The back of a toy's 20 ml water tank needs a cover that stays watertight for good, 100,000 a year. The tank is ABS, open to the rear at y -7, 23 mm wide and from z 42.1 to 128, with 3 mm corners and a 1.5 mm edge (y rearward from the toy's centre, z from the floor). Water enters from above through a soft silicone sleeve, 15 mm across, upright at y 5; it arrives at z 131.5 and its 15.6 mm barb needs a ledge to catch under at z 125. A coil spring with a 4.4 mm bore pushes a wick forward from the cover at z 50.3 with 0.3 N. A circuit board limits the cover to y 0 below z 104; above that there is room to y 17. No water or air may stay trapped.

A joint that never has to open is best welded, but a weld here would miss the need for a watertight joint. The neck stands 1.4 mm behind the plate and hides 17 mm of the top edge from the welding horn, which would have to press there from the rear. So the cover is ABS like the tank and is bonded to it all round with a gap-filling adhesive for ABS, a two-part methacrylate. A ridge 0.4 mm high around the cover's edge spaces the glue line and keeps the neck at y 5. A jig holds the cover against the tank until the adhesive has set.

A low rib inside the tank's wall centres the cover first, with 0.1 mm of play on each side. It runs on around the top edge, at z 125.2 to 126.4. If it ended at z 119, it would centre the cover sideways and keep it from dropping, but nothing would keep it from sliding up.

The filler stands 12 mm behind the tank's back, so the 1.5 mm plate bulges out into a hood above the circuit board. The hood's floor falls about 11 degrees toward the tank and drains fully. The neck rises from its roof, so air leaves as water comes in. A layer of air under 2 mm deep stays beside the barb, which hangs below the roof, and a strip about 3 mm deep stays along the tank's top edge; I accept that.

The neck's bore is 14.6 mm at the mouth, which squeezes the sleeve by 0.4 mm and seals it, and the hood's ceiling gives the barb its ledge. A 3.8 mm peg holds the wick's spring. The cover is injection moulded, with one slide for the neck.

The part in FreeCAD (millimetres):

```python
"""Tank cover."""

import FreeCAD as App
import Part
from FreeCAD import Vector
from math import hypot, radians, sqrt, tan

SLIGHT = 0.6
LEAD = 0.3  # lead-in of pins and bores
WALL = 1.5
DECK_Z = 42
NOZZLE_Z = 50.3
TANK_W, TANK_Z, TANK_Y = 23, (DECK_Z + 0.1, 128), -7
GLUE_H = 0.4  # the ridge around the cover's edge, which spaces the glue line
FILLER_Y = 5
NECK_BORE = 14.6
NECK_Z = (126.5, 131.5)


def panel(y, z, width, height, radius):
    """A rounded rectangle across x and z at that y, centred on x = 0."""
    w, h, r = width / 2, height / 2, radius
    k = r * (1 - sqrt(0.5))

    def p(u, v):
        return Vector(u, y, z + v)

    sides = [
        Part.LineSegment(p(r - w, -h), p(w - r, -h)),
        Part.Arc(p(w - r, -h), p(w - k, k - h), p(w, r - h)),
        Part.LineSegment(p(w, r - h), p(w, h - r)),
        Part.Arc(p(w, h - r), p(w - k, h - k), p(w - r, h)),
        Part.LineSegment(p(w - r, h), p(r - w, h)),
        Part.Arc(p(r - w, h), p(k - w, h - k), p(-w, h - r)),
        Part.LineSegment(p(-w, h - r), p(-w, r - h)),
        Part.Arc(p(-w, r - h), p(k - w, k - h), p(r - w, -h)),
    ]
    return Part.Wire([side.toShape() for side in sides])


def tank_outline(y, inset=0.0):
    return panel(y, sum(TANK_Z) / 2, TANK_W - 2 * inset, TANK_Z[1] - TANK_Z[0] - 2 * inset, 3 - inset)


def hood_outline(y, inset):
    return panel(y, NECK_Z[0] - 20, TANK_W - 3 - 2 * inset, 40 - 2 * inset, 2 - inset)


def tank_hood(inset=0.0):
    """The bulge of the cover that carries the neck. Its floor slopes, so that it drains."""
    plate, end = TANK_Y + GLUE_H, FILLER_Y + NECK_BORE / 2 + 2.3
    narrowing = (end + 1 - plate) * tan(radians(SLIGHT))
    hood = Part.makeLoft([hood_outline(plate, inset), hood_outline(end + 1, inset + narrowing)], True, True)

    slope = (114 - 109) / (end - plate + 5)
    low = 109 + inset * hypot(1, slope)
    high = low + slope * (end - inset - plate + 5)
    side = [(plate - 5, low), (end - inset, high), (end - inset, 140), (plate - 5, 140)]
    corners = [Vector(-TANK_W, y, z) for y, z in side]
    prism = Part.Face(Part.makePolygon(corners + corners[:1])).extrude(Vector(2 * TANK_W, 0, 0))
    return hood.common(prism)


def neck_cone(d, length, draft):
    """A cone that starts at the top of the neck at diameter d and narrows on its way down."""
    tip = d / 2 - length * tan(radians(draft))
    return Part.makeCone(d / 2, tip, length, Vector(0, FILLER_Y, NECK_Z[1]), Vector(0, 0, -1))


def make_tank_cover():
    back = TANK_Y + GLUE_H
    neck_h = NECK_Z[1] - NECK_Z[0]

    cover = Part.Face(tank_outline(back)).extrude(Vector(0, WALL, 0))
    cover = cover.multiFuse([tank_hood(), neck_cone(NECK_BORE + 2.8, neck_h + 0.6, -SLIGHT)]).removeSplitter()
    cover = cover.cut(tank_hood(WALL))

    # the rib that centres the cover in the tank
    rib = Part.Face(tank_outline(back, WALL + 0.1)).extrude(Vector(0, -1.5, 0))
    rib = rib.cut(Part.Face(tank_outline(back, WALL + 1.3)).extrude(Vector(0, -1.5, 0)))

    lean = GLUE_H * tan(radians(30))
    ridge = Part.makeLoft([tank_outline(back, 0.4), tank_outline(TANK_Y, 0.4 + lean)], True, True)
    ridge = ridge.cut(Part.makeLoft([tank_outline(back, 1.1), tank_outline(TANK_Y, 1.1 - lean)], True, True))
    cover = cover.multiFuse([rib, ridge]).removeSplitter()

    cover = cover.cut(neck_cone(NECK_BORE, neck_h + 3, SLIGHT))
    cover = cover.cut(neck_cone(NECK_BORE + 2 * LEAD, LEAD + 0.2, 45))

    # seat of the wick's spring
    pin = Part.makeCone(3.8 / 2, 3.8 / 2 - 2.5 * tan(radians(SLIGHT)), 2.5, Vector(0, back, NOZZLE_Z), Vector(0, -1, 0))
    tip = [e for e in pin.Edges if abs(e.CenterOfMass.y - (back - 2.5)) < 1e-4]
    pin = pin.makeChamfer(LEAD, tip)
    return cover.fuse(pin).removeSplitter()


result = make_tank_cover()
Part.show(result)
```
